- Running surface of a robot's drive wheel, 160 mm across, on dry concrete at up to 2 m/s in both directions.
- Datum: the inner edge of the steel ring that carries it, z outward along the axle.
- Ring: 138 mm diameter, z 0 to 46. A raised band of 145 mm diameter runs from z 3 to 39.5, with 45° flanks.
- Load about 500 N, 700 N at worst; drive torque up to 43 N m.
- A sheet-metal cover stands outside the wheel, inner face at z 44, with an 85 mm radius opening round the axle. The wheel can rise 7 mm and must not touch it, nor the sheet-metal wheel house behind it, whose flat roof is 90.5 mm above the axle and whose walls stand 85 mm ahead of the axle and behind it.
- Worn treads are replaced together with their ring. 600 a year.

The wheel can rise 7 mm, but the opening leaves only 5 mm round a 160 mm tyre. So the full diameter has to stop short of the cover: it ends at z 42.5, 1.5 mm inside the sheet. From there a lip slopes from 74 to 70 mm radius and covers the ring's rim up to z 45.5, where the ring's 0.5 mm chamfer begins. Where it crosses the cover's inner face it stays under 80 mm radius, even at full rise. Behind the sheet the full diameter then reaches 87 mm above the axle, 3.5 mm under the wheel house's roof.

The material is polyurethane of 93 Shore A, moulded directly on the blasted and primed ring. There is no separate tyre to press on, and the ring's raised band keys it sideways. Peak torque puts about 630 N on some 22,000 mm² of bond, only 0.03 MPa. Over the band 7.5 mm of polyurethane remains.

The surface is crowned by 0.25 mm, so the mould can part at the middle and each half draws. Both shoulders have a 2.5 mm radius.

CAD program (build123d, mm):

```python
"""Tread. Polyurethane, 93 Shore A, moulded on the blasted ring; slightly crowned, so that it draws both ways. The ring's inner edge, the brief's datum, lies at z = 10 here."""

from build123d import *

WHEEL_D = 160
RING_D = 138
AXLE = WHEEL_D / 2
RING_Z = (10, 56)
TREAD_W, TREAD_R, TREAD_LIP = 42.5, 2.5, 5  # its shoulder stands back, to pass behind the sheet-metal cover on a bump
RING_BAND_D, RING_BAND_Z = 145, (RING_Z[0] + 3, RING_Z[0] + TREAD_W - 3)  # keys the tread
RING_BAND = [(RING_D / 2, RING_BAND_Z[0]), (RING_BAND_D / 2, RING_BAND_Z[0] + 3.5), (RING_BAND_D / 2, RING_BAND_Z[1] - 3.5), (RING_D / 2, RING_BAND_Z[1])]

middle = RING_Z[0] + TREAD_W / 2
with BuildPart() as tread:
    with BuildSketch(Plane.XZ) as section:
        Polygon((RING_D / 2, RING_Z[0]), (AXLE - 0.25, RING_Z[0]), (AXLE, middle), (AXLE - 0.25, RING_Z[0] + TREAD_W),
                (RING_D / 2 + TREAD_LIP, RING_Z[0] + TREAD_W), (RING_D / 2 + 1, RING_Z[1] - 0.5), (RING_D / 2, RING_Z[1] - 0.5), *RING_BAND[::-1], align=None)
        fillet(section.vertices().group_by(Axis.X)[-2], TREAD_R)
    revolve(axis=Axis.Z)

result = tread.part
```
